This arm carries the lower end of a rack's door, houses its latch, and is what the thumb pushes to open it. Origin: hinge pin's axis, arm's mid-height; x outward, y forward.
- It turns on a 4 mm pin in a groove 30 mm high, from x -8 to 5.
- A fixed 4 mm pin at x 0.8, y 42 (door shut) must stop the door at both ends of a 5.5 degree swing.
- The door's sheet lies against x -7.7, with an M3 screw at y 71.5. Its front is at y 80.
- Latch: 14 mm high, x -7.5 to 2.9, y 19 to 53, sliding 4 mm forward. A 5 mm spring in front of it reaches y 64.
- The latch's button sits outside, on a shank 10 x 5.9 mm and 2.2 mm long, centred at y 27.
- Cleaned with ethanol. Annual quantity 720.

Milled from 6061-T6 and anodised, the arm is 29.6 mm high, which leaves 0.2 mm above and below in its groove.

An 8 mm hole round the fixed pin limits the swing. The pin has 4 mm of play in it at 42 mm from the hinge, and 4 / 42 is 5.5 degrees. The hole's centre lies 2 mm inward of the pin, so the pin touches one wall with the door shut and the other with it open.

The latch's pocket opens toward the rack, so latch and spring go in from that side. It is 14.2 mm high, 0.1 mm a side. The 2 mm wall left outside has a slot of 14 x 6.2 mm, in which the 10 mm shank moves the required 4 mm.

The door's thread is 7 mm deep, in solid metal ahead of the pocket. The thumb tab stands 15 mm in front of the door. At 95 mm from the hinge it moves 9 mm.

CAD program (FreeCAD, mm):

```python
"""Lower arm. The lower arm carries the thumb tab and the latch.

Origin here: the rack's middle, at the arm's mid-height; x outward, y backward.
The hinge pin's axis, the brief's origin, is at x 83, y 36.
"""

import math

import FreeCAD as App
import Part
from FreeCAD import Vector

GROOVE_H = 30
BAND_X = 88
ARM_X = 75.3
DOOR_SCREW_Y = -35.5
HINGE, CATCH, DOOR_PLAY = (83, 36), (83.8, -6), 4  # hinge pin; catch pin; the door's swing at that pin
SLIDE_Y = 9
SLIDE_TRAVEL = 4
LATCH_H = 14
LATCH_X = 86
SPRING_Y = -28
COARSE = {2: 0.4, 2.5: 0.45, 3: 0.5, 4: 0.7, 5: 0.8, 6: 1}
UP = Vector(0, 0, 1)
LEFT = Vector(-1, 0, 0)


def polygon(corners, z):
    """An outline at height z; a third number rounds that corner."""
    points = [Vector(c[0], c[1], z) for c in corners]
    bends = []
    for i, corner in enumerate(corners):
        p = points[i]
        if len(corner) < 3:
            bends.append((p, None, p))
            continue
        r = corner[2]
        back = (points[i - 1] - p).normalize()
        ahead = (points[(i + 1) % len(points)] - p).normalize()
        half = back.getAngle(ahead) / 2
        inward = (back + ahead).normalize()
        start = p + back * (r / math.tan(half))
        middle = p + inward * (r / math.sin(half) - r)
        end = p + ahead * (r / math.tan(half))
        bends.append((start, middle, end))
    edges = []
    last = bends[-1][2]
    for start, middle, end in bends:
        edges.append(Part.LineSegment(last, start).toShape())
        if middle:
            edges.append(Part.Arc(start, middle, end).toShape())
        last = end
    return Part.Face(Part.Wire(edges))


def box(x0, x1, y0, y1, z0, z1, r):
    """A box with its edges along X rounded."""
    shape = Part.makeBox(x1 - x0, y1 - y0, z1 - z0, Vector(x0, y0, z0))
    return shape.makeFillet(r, [e for e in shape.Edges if e.BoundBox.XLength > 1])


def drill(shape, place, d, depth, way=UP):
    """Drills into a face that looks along way."""
    return shape.cut(Part.makeCylinder(d / 2, depth, place, way * -1))


def tap(shape, place, d, depth, way=UP):
    """A blind thread over its deeper core hole."""
    shape = drill(shape, place, d, depth, way)
    return drill(shape, place, d - COARSE[d], depth + 3 * COARSE[d], way)


latched = True

h, end = GROOVE_H / 2 - 0.2, HINGE[1] + 5
nose = [(ARM_X, -46), (80, -46, 3.2), (81.5, -59, 1), (84.5, -59, 1), (BAND_X, -46, 10)] if latched else [(ARM_X, -42), (BAND_X, -42, 9)]
outline = polygon([*nose, (BAND_X, end, 4.9), (HINGE[0] - 5, end, 4), (ARM_X, HINGE[1] - 8)], -h)
arm = outline.extrude(Vector(0, 0, 2 * h))
arm = drill(arm, Vector(*HINGE, h), 4.1, 2 * h)
arm = drill(arm, Vector(CATCH[0] - DOOR_PLAY / 2, CATCH[1], h), 4 + DOOR_PLAY, 2 * h)  # its walls stop the door both ways
arm = tap(arm, Vector(ARM_X, DOOR_SCREW_Y, 0), 3, 7, LEFT)
if latched:
    arm = arm.cut(box(ARM_X, LATCH_X, SPRING_Y, SLIDE_Y + 12, -LATCH_H / 2 - 0.1, LATCH_H / 2 + 0.1, 2.2))
    arm = arm.cut(box(LATCH_X, BAND_X, SLIDE_Y - 5 - SLIDE_TRAVEL, SLIDE_Y + 5, -3.1, 3.1, 2.2))

result = arm.removeSplitter()
Part.show(result)
```
